At the end of a robot's forearm this part tilts ±115° between two ears and carries the turning tool flange. From the point where both axes cross: the ears' inner faces are 26 mm to each side; a 28.04 mm trunnion enters from each side, the driving one to 21 mm from the centre with an M8 screw on its axis and a 5 mm pin 9.5 mm off it, the other to 19.5 mm, with a 27 mm bevel pinion reaching further in; the flange's two 42 x 9 mm bearings, a 9 mm spacer and a 7 mm seal lie between 21 and 55 mm ahead, with a 38 mm bevel wheel behind them. Two M4 cone-point screws, 34 mm ahead and square to both axes, press on the rear flank of a groove round the spacer and so hold the rear bearing against its shoulder. The tilt drive gives 45 N m at its peak, the tool weighs 10 kg, polyurethane buffers catch the front end at both ends of travel, and the yearly need is 2,000.

Little room is left round the bearings: the nose is 49 mm across over a 42 mm bore, a wall of 3.5 mm. It carries threads, and the sides take press fits, so I choose ductile iron; it tolerates the stretch of a press fit better than grey iron and is stiffer than aluminium.

The part is small, so it is cast solid in sand and bored from three sides instead of cored. One straight bore, 34 mm deep, takes both bearings, spacer and seal, and keeps them in line. Behind it the bore narrows to 39 mm, which makes the bearing's shoulder and clears the bevel wheel.

The driving trunnion's seat is only 4.5 mm deep, so screw and pin share the 45 N m with the press fit. The opposite seat runs in to 10 mm from the centre and lets the pinion through. Two M4 threads in the nose hold the flange unit. The sides are 51 mm apart, 0.5 mm clear of each ear.

CAD program (build123d, mm):

```python
"""Tilt housing."""

import math
from collections import namedtuple
from functools import cache
from build123d import *

def polar(radius, angle, centre=(0, 0)):
    return centre[0] + radius * math.cos(math.radians(angle)), centre[1] + radius * math.sin(math.radians(angle))


def oblong(u0, u1, v0, v1, radius=0):
    """An outline is a list of corners (u, v, radius), anticlockwise."""
    return [(u0, v0, radius), (u1, v0, radius), (u1, v1, radius), (u0, v1, radius)]


def swung(corners, angle, centre=(0, 0)):
    """An outline turned about its origin and set on a centre."""
    return [(*polar(math.hypot(u, v), angle + math.degrees(math.atan2(v, u)), centre), radius) for u, v, radius in corners]


Cut = namedtuple("Cut", "kind face top floor where d pitch island", defaults=(0, 0, 0))
Bearing = namedtuple("Bearing", "bore outside width fit", defaults=(0,))


def notch(face, level, start, end, angle, centre=(0, 0), depth=2):
    """A synchronising mark along a ray. The two marks of a joint line up where its axis is at 0, and its turn counter is set there"""
    return Cut("pocket", face, level, level + (depth if face[0] == "-" else -depth), swung(oblong(start, end, -2, 2, 2), angle, centre))


O = (0, 0)
COARSE = {3: 0.5, 4: 0.7, 5: 0.8, 6: 1, 8: 1.25, 10: 1.5, 12: 1.75, 16: 2}
STOCK, LEAD_IN, DRILL_POINT = 3, 0.5, 118
BALL_FIT = 0.01
SLIDE = 0.01
O_RING_LEAD_ANGLE = 15
FLANGE_BEARING = Bearing(25, 42, 9, BALL_FIT)
TILT_HALF, TILT_BARREL, TILT_NOSE, TILT_FRONT, TRUNNION_SEAT, FLANGE_SEAT, NOSE_SCREW = 25.5, 21.5, 24.5, -55, 28, -21, (-34, 0)
TRUNNION_FLOOR, TRUNNION_PIN, IDLER_FLOOR = 21, (9.5, 0), 10
TILT_CUTS = [
    Cut("face", "-X", TILT_FRONT - STOCK, TILT_FRONT, oblong(-26, 26, -26, 26)), Cut("seat", "-X", TILT_FRONT, FLANGE_SEAT, [O], FLANGE_BEARING.outside + SLIDE),
    Cut("counterbore", "-X", FLANGE_SEAT, -6, [O], 39), notch("-Y", -TILT_NOSE, 49, 60, 180, depth=1.2),
    *(cut for face, s, floor in (("-Y", -1, TRUNNION_FLOOR), ("+Y", 1, IDLER_FLOOR)) for cut in (
        Cut("face", face, s * (TILT_HALF + STOCK), s * TILT_HALF, oblong(-26, 26, -26, 26)), Cut("seat", face, s * TILT_HALF, s * floor, [O], TRUNNION_SEAT))),
    Cut("tap", "-Y", -TRUNNION_FLOOR, 15 - TRUNNION_FLOOR, [O], 8), Cut("ream", "-Y", -TRUNNION_FLOOR, 10 - TRUNNION_FLOOR, [TRUNNION_PIN], 5)]
TILT_JIG_CUTS = [Cut("tap through", face, s * TILT_NOSE, s * 20.5, [NOSE_SCREW], 4) for face, s in (("-Z", -1), ("+Z", 1))]
AXES = {"X": (Vector(0, 1, 0), Vector(0, 0, 1), Vector(1, 0, 0)), "Y": (Vector(1, 0, 0), Vector(0, 0, 1), Vector(0, 1, 0)),
        "Z": (Vector(1, 0, 0), Vector(0, 1, 0), Vector(0, 0, 1))}


def at(face, level, point=O, angle=0):
    """The place at a point of a level, with its z out of that face and its x turned by angle."""
    u, v, w = AXES[face[-1]]
    across, up = polar(1, angle)
    return Location(Plane(u * point[0] + v * point[1] + w * level, u * across + v * up, -w if face[0] == "-" else w))


def level_plane(axis, level):
    u, v, w = AXES[axis[-1]]
    return Plane(w * level, u, u.cross(v))


def rounded_corners(corners, inset=0):
    """For each corner of an outline that is drawn in by inset (one number, or one for each side): where its arc starts, passes and ends."""
    points, out = [Vector(u, v) for u, v, _ in corners], []
    insets = inset if isinstance(inset, list) else [inset] * len(corners)
    for k, (p, (_, _, radius)) in enumerate(zip(points, corners)):
        a, b = (p - points[k - 1]).normalized(), (points[(k + 1) % len(points)] - p).normalized()
        turn = math.atan2(a.cross(b).Z, a.dot(b))
        p += (b * insets[k - 1] - a * insets[k]) / math.sin(turn)
        radius = max(radius - math.copysign(1, turn) * min(insets[k - 1], insets[k]), min(radius, 2)) if radius else 0
        leg = radius * math.tan(abs(turn) / 2)
        out.append((p - a * leg, p + (b - a).normalized() * radius * (1 / math.cos(turn / 2) - 1), p + b * leg))
    return out


def outline(corners, inset=0):
    arcs, edges = rounded_corners(corners, inset), []
    for (start, middle, end), following in zip(arcs, arcs[1:] + arcs[:1]):
        if (end - start).length > 1e-6:
            edges.append(Edge.make_three_point_arc(start, middle, end))
        if (following[0] - end).length > 1e-6:
            edges.append(Edge.make_line(end, following[0]))
    return Face(Wire(edges))


def drafted(axis, corners, levels, edge=0, smooth=False, mode=Mode.ADD):
    """An outline lofted through (level, inset) pairs; edge rounds the rim of the last."""
    body = Solid.make_loft([(level_plane(axis, level) * outline(corners, inset)).outer_wire() for level, inset in levels], not smooth)
    if edge:
        last = min(body.faces(), key=lambda f: abs(f.center().dot(AXES[axis][2]) - levels[-1][0]))
        body = body.fillet(edge, last.edges())
    add(body, mode=mode)


def spun(corners, place=Location(), mode=Mode.ADD):
    """An outline of (radius, level, corner) revolved about the z of a place."""
    revolve(place * (Plane.XZ * outline(corners)), Axis.Z.located(place), mode=mode)


def thread_pitch(cut):
    return cut.pitch or COARSE[cut.d]


def pilot(cut):
    """Diameter and full depth of the drilled hole that a feature starts from."""
    depth = abs(cut.top - cut.floor)
    if cut.kind.startswith("tap"):
        return round(cut.d - thread_pitch(cut) + 0.01, 1), depth + 2.5 * thread_pitch(cut)
    return (cut.d - (0.2 if cut.d <= 13 else 0.5), depth + (cut.kind == "ream")) if cut.kind.startswith("ream") else (cut.d, depth)


def hole_section(cut):
    r, depth = cut.d / 2, abs(cut.top - cut.floor)
    if cut.kind == "seat":
        return [(0, 0), (r + LEAD_IN, 0), (r, -LEAD_IN), (r, -depth), (0, -depth)]
    if cut.kind == "back cone":
        return [(0, 0), (r, 0), (r + depth * math.tan(math.radians(O_RING_LEAD_ANGLE)), -depth), (0, -depth)]
    if cut.kind in ("counterbore", "tap through"):
        return [(cut.island / 2, 0), (r, 0), (r, -depth), (cut.island / 2, -depth)]
    drill, drilled = pilot(cut)
    under = [(drill / 2, -depth), (drill / 2, -drilled)] if drilled > depth else [(drill / 2, -depth)] * (drill < cut.d)
    return [(0, 0), (r, 0), (r, -depth), *under, (0, -drilled - drill / 2 / math.tan(math.radians(DRILL_POINT / 2)))]


def machine(cuts, place=Location()):
    tools = []
    for cut in cuts:
        if cut.kind in ("face", "pocket"):
            tools += [Solid.extrude(level_plane(cut.face, cut.floor) * outline(cut.where, -cut.d), AXES[cut.face[-1]][2] * (cut.top - cut.floor))]
        else:
            hole = Solid.revolve(Plane.XZ * Face(Wire.make_polygon(hole_section(cut))), 360, Axis.Z)
            tools += [at(cut.face, cut.top, p) * hole for p in cut.where]
    add([place * tool for tool in tools], mode=Mode.SUBTRACT, clean=False)


@cache
def tilt_housing_casting():
    with BuildPart() as housing:
        side, front = TILT_HALF + 2, TILT_FRONT - 2
        spun([(0, -side, 0), (TILT_BARREL - 0.5, -side, 0), (TILT_BARREL, 0, 0), (TILT_BARREL - 0.5, side, 0), (0, side, 0)], at("Y", 0))
        spun([(0, front - 2, 0), (TILT_NOSE, front - 2, 0), (TILT_NOSE, -2, 10), (16, 10, 0), (0, 10, 0)], at("X", 0, O, 45))
        drafted("Y", oblong(front, 30, -30, 30), [(-30, 0), (0, -0.8), (30, 0)], mode=Mode.INTERSECT)
    return housing.part


with BuildPart() as housing:
    add(tilt_housing_casting())
    machine(TILT_CUTS + TILT_JIG_CUTS)

result = housing.part
```
